Two of these hold a moulded plastic paint tank down in a mobile robot. Full, the tank weighs about 70 kg. Heights are from the top of the chassis rails, and y from the centreline.
- Tank: each part lies in a groove 6 mm deep, 40 mm wide at its floor and, with 45° flanks, 52 at its mouth; the floor is at y ±199 on the sides and at height 169 on top
- Foam pad: 30 × 340 × 10 mm, lies on the groove's top and should be squeezed to 6.5 mm
- Rails: M6 threads at y ±250, heads 1.5 mm high; loose spacers of 0 to 6 mm, nominally 3, make up for the tank's tolerance
- Bay walls at y ±270; deck at height 204
- Load on each: 160 N upward on a bump, 260 N fore and aft in transport
- Must lift straight off for service; paint and water get in
- 80 a year

I make it a stiff hat rather than a flexible band, because it must also stop the tank sliding. A 38 mm strip of 5 mm S235 is laser cut and folded four times, and is 2 mm narrower than the groove's floor.

The underside of the top sits at 175.5 mm, which squeezes the foam to 6.5. The legs stand at y ±201, 2 mm clear of the tank. That is 4 mm inside the groove's mouth, with 3 mm of play on each side. A tank moulded 1% narrow is still held 2 mm deep, and one 1% wide just fits; with the legs at ±203 the narrow one would slide past them with only the foam to hold it. The feet run out to ±264, short of the walls, at 4.5 mm for the nominal spacer. The top reaches up to 180.5 mm, or 183.5 on the thickest spacers. The leads of the status lamp and the level probe cross it with their undersides at 180 and 181, so I ask the designer of the cables to lay both 5 mm higher.

With 160 N spread over the pad, the top bends with 80 × 116 = 9.3 N m, or 59 MPa. Fore and aft the legs work on their 38 mm depth: 130 N over 171 mm is about 18 MPa. But the same 22.2 N m twists each flat foot, and that sets the thickness: 3 × 22 200 / (38 × 5²) is about 70 MPa of shear, and S235 yields at about 136. In a 3 mm strip it would be about 195 MPa, and the feet would stay twisted.

The foot holes are 8 mm for M6 bolts, to take up errors in folding and in the rails. Zinc plating suits a small loose part that gets wet.

CAD program (build123d, mm):

```python
"""Tank strap. z = 0 is the road, 345 below the top of the rails."""

import math
from collections import namedtuple
from build123d import *

LEFT, RIGHT = SIDES = (-1, 1)
Tube = namedtuple("Tube", "w h wall r")
RAIL = Tube(40, 40, 2.5, 4)
RAIL_Y = 250
RAIL_Z = 325
RAIL_TOP = RAIL_Z + RAIL.h / 2
TROUGH_Z = 185
TROUGH_T = 2
FLOOR_Z = TROUGH_Z + TROUGH_T
TANK_H = 333
GROOVE_DEEP = 6
TANK_TOP = FLOOR_Z + TANK_H
STRAP_W = 38
STRAP_T = 5  # the tank's push fore and aft twists the feet
STRAP_SPAN = 402  # between the legs, which stand 4 deep in the tank's groove
STRAP_GAP = 6.5
STRAP_SPACER = 3  # under each foot; picked from 0 to 6 to suit the height of the tank
RIVET_HEAD = 1.5
UP = (Align.CENTER, Align.CENTER, Align.MIN)
CUT = Mode.SUBTRACT
Z = Vector(0, 0, 1)


def tan(degrees):
    return math.tan(math.radians(degrees))


def facing(point, way, across=None):
    """A place whose z axis points along way."""
    return Location(Plane(point, x_dir=across, z_dir=way))


def both(size):
    return (-size / 2, size / 2)


def boss(points, way, d, length, mode=Mode.ADD):
    with Locations(*[facing(point, way) for point in points]):
        Cylinder(d / 2, length, align=UP, mode=mode)


def holes(points, way, d, depth):
    boss(points, way, d, depth, CUT)


def profile(corners, t, r=0, plane=Plane.XY, mode=Mode.ADD):
    with BuildSketch(plane) as outline:
        Polygon(*corners, align=None)
        if r:
            fillet(outline.vertices(), r)
    extrude(outline.sketch, t, dir=plane.z_dir, mode=mode)


Sheet = namedtuple("Sheet", "plane t r")


def flat_on(plane, corners):
    return [tuple(plane.to_local_coords(Vector(corner)))[:2] for corner in corners]


def middle(corners):
    return sum(map(Vector, corners), Vector()) / len(corners)


def web(corners, inward, t, r=None):
    """The face that stays flat on the brake."""
    plane = Plane(middle(corners), z_dir=inward)
    profile(flat_on(plane, corners), t, plane=plane)
    return Sheet(plane, t, r or t)


def flange(parent, corners, relief=False, inset=(0, 0)):
    """Folds a face from its parent along its first two corners. relief: a notch beside each end; inset: how far the bend keeps from each end."""
    plane, t, r = parent
    a, b, c = map(Vector, corners[:3])
    along, width = (b - a).normalized(), (b - a).length
    if plane.z_dir.cross(along).dot(a - plane.origin) < 0:
        a, along, inset = b, -along, inset[::-1]
    edge = Plane(a, along, plane.z_dir)
    angle = math.degrees(math.atan2((c - a).dot(edge.z_dir), (c - a).dot(edge.y_dir)))
    centre = r + t if angle > 0 else -r
    setback = abs(centre * tan(angle / 2))
    notches = [(0, width, setback), (-t, 0, setback + t / 2), (width, width + t, setback + t / 2)] if relief else [(-setback, width + setback, setback)]
    for x0, x1, deep in notches:
        profile([(x0, -deep), (x1, -deep), (x1, 0.5), (x0, 0.5)], t, plane=edge, mode=CUT)
    with BuildSketch(Plane(a - edge.y_dir * setback, along, -edge.y_dir)) as section:
        with Locations((inset[0], 0)):
            Rectangle(width - sum(inset), t, align=Align.MIN)
    axis = Axis(a - edge.y_dir * setback + edge.z_dir * centre, along if angle > 0 else -along)
    revolve(section.sketch, axis, abs(angle))
    face = Plane(a, along, edge.z_dir.rotate(Axis((0, 0, 0), along), angle))
    with BuildSketch(face) as outline:
        Polygon(*flat_on(face, corners), align=None)
        Rectangle(4 * width, 2 * setback, mode=CUT)
    extrude(outline.sketch, t, dir=face.z_dir)
    return Sheet(Plane(middle(corners), along, face.z_dir), t, r)


def strip(line, xs, inward, t, r=None, base=0):
    """A strip of even width along x, folded to a line of (y, z) corners; face number base stays flat."""
    def face(a, b):
        return [(xs[0], *line[a]), (xs[1], *line[a]), (xs[1], *line[b]), (xs[0], *line[b])]

    faces = {base: web(face(base, base + 1), inward, t, r)}
    for k in range(base + 1, len(line) - 1):
        faces[k] = flange(faces[k - 1], face(k, k + 1))
    for k in range(base - 1, -1, -1):
        faces[k] = flange(faces[k + 1], face(k + 1, k))
    return faces


def punch(sheet, points, d):
    """Round holes through one face, at points that lie on or over it."""
    spots = flat_on(sheet.plane, points)
    holes([sheet.plane.from_local_coords((*spot, -0.1)) for spot in spots], sheet.plane.z_dir, d, sheet.t + 0.2)


def strap_seat(load_top):
    """Height of a strap's underside."""
    return load_top - GROOVE_DEEP + STRAP_GAP


def strap(top):
    """A hat that holds its load down between the rails."""
    foot, half, end = RAIL_TOP + RIVET_HEAD + STRAP_SPACER, STRAP_SPAN / 2, RAIL_Y + 14
    faces = strip([(-end, foot), (-half, foot), (-half, top), (half, top), (half, foot), (end, foot)], both(STRAP_W), Z, STRAP_T, base=2)
    for side, face in zip(SIDES, (faces[0], faces[4])):
        punch(face, [(0, side * RAIL_Y, foot)], 8)


with BuildPart() as part:
    strap(strap_seat(TANK_TOP))

result = part.part
```
